- This panel closes the rear of a robot's pedestal, keeps its two sides square and carries the air and valve connections.
- Datum: floor level, middle of the panel's outer face; y to the left as seen from inside, looking out.
- Sides: inner faces 383.92 mm apart; 7 mm holes for M6, 20 mm in from the end, at heights 60 and 340 mm.
- Top plate: screwed between the sides, underside at 480 mm. It is fitted last, and then nobody can reach inside.
- Air union: M14 thread, y = 92 mm, height 465 mm, 19 mm lock nut.
- Valve plug: M10 thread, y = 160 mm, height 465 mm, 14 mm lock nut.
- Load: up to 500 N sideways at the top when the arm stops hard.
- Indoors, splashed with disinfectant. 1,000 a year.

The panel has to be stiff in its own plane and cheap, which suits S235 sheet, cut by laser, folded and powder-coated. The sheet is 1.9 mm thick. Two flanges 38 mm deep are folded inward and lie against the sides, so they take the screws and stiffen the edges.

Nobody can hold a nut inside once the top is on. Each flange therefore has two 8.7 mm holes for M6 clinch nuts, and the screws go in from outside. The sideways load tries to turn the panel: 500 N x 480 mm / 384 mm = 625 N up one flange and down the other, or about 313 N a screw.

The panel is 479 mm high and stops 1 mm under the top plate, so the plate is carried by its screws in the sides and not by this edge. The two connection holes are 14.5 and 10.5 mm, 0.5 mm over their threads.

The model, in OpenSCAD:

```openscad
// Pedestal back.

$fn = 96;

PEDESTAL_WIDTH = 390;
PEDESTAL_LENGTH = 950;
PEDESTAL_HEIGHT = 500;
TOP_THICKNESS = 20;
SIDE_SHEET = 3.04;
END_SHEET = 1.9;
END_BEND = 2;
END_FLANGE = 38;
END_GAP = 1;
TOP_SCREWS_X = [-455, -190, 0, 190, 455];  // from the pedestal's middle
END_SCREWS_Z = [60, 340];  // above the floor
AIR_INLET_AT = [-92, 465];  // in the pedestal's back: aside, and above the floor
VALVE_SOCKET_AT = [-160, 465];

TOP_WIDTH = PEDESTAL_WIDTH - 2 * SIDE_SHEET;
END_HEIGHT = PEDESTAL_HEIGHT - TOP_THICKNESS - END_GAP;
END_NUT_X = TOP_SCREWS_X[len(TOP_SCREWS_X) - 1] - PEDESTAL_LENGTH / 2;
CLINCH_HOLE = 8.7;
UNION_THREAD = 14;
BACK_HOLES = [[AIR_INLET_AT, UNION_THREAD + 0.5], [VALVE_SOCKET_AT, 10.5]];

t = END_SHEET;
y = TOP_WIDTH / 2;
eps = 0.1;

// A rectangle from x_min to x_max, its two corners at x_max rounded.
module bend_outline(x_min, x_max, half_width, r) {
    hull() {
        for (side = [-1, 1])
            translate([x_max - r, side * (half_width - r)])
                circle(r);
        translate([x_min, -half_width])
            square([1, 2 * half_width]);
    }
}

// The folded panel's section, seen from above.
module section() {
    difference() {
        bend_outline(-END_FLANGE, 0, y, END_BEND + t);
        bend_outline(-END_FLANGE - eps, -t, y - t, END_BEND);
    }
}

difference() {
    linear_extrude(END_HEIGHT)
        section();

    for (z = END_SCREWS_Z)
        translate([END_NUT_X, 0, z])
            rotate([90, 0, 0])
                cylinder(d = CLINCH_HOLE, h = TOP_WIDTH + 2 * eps, center = true);

    for (port = BACK_HOLES)
        translate([-t - eps, -port[0][0], port[0][1]])
            rotate([0, 90, 0])
                cylinder(d = port[1], h = t + 2 * eps);
}
```
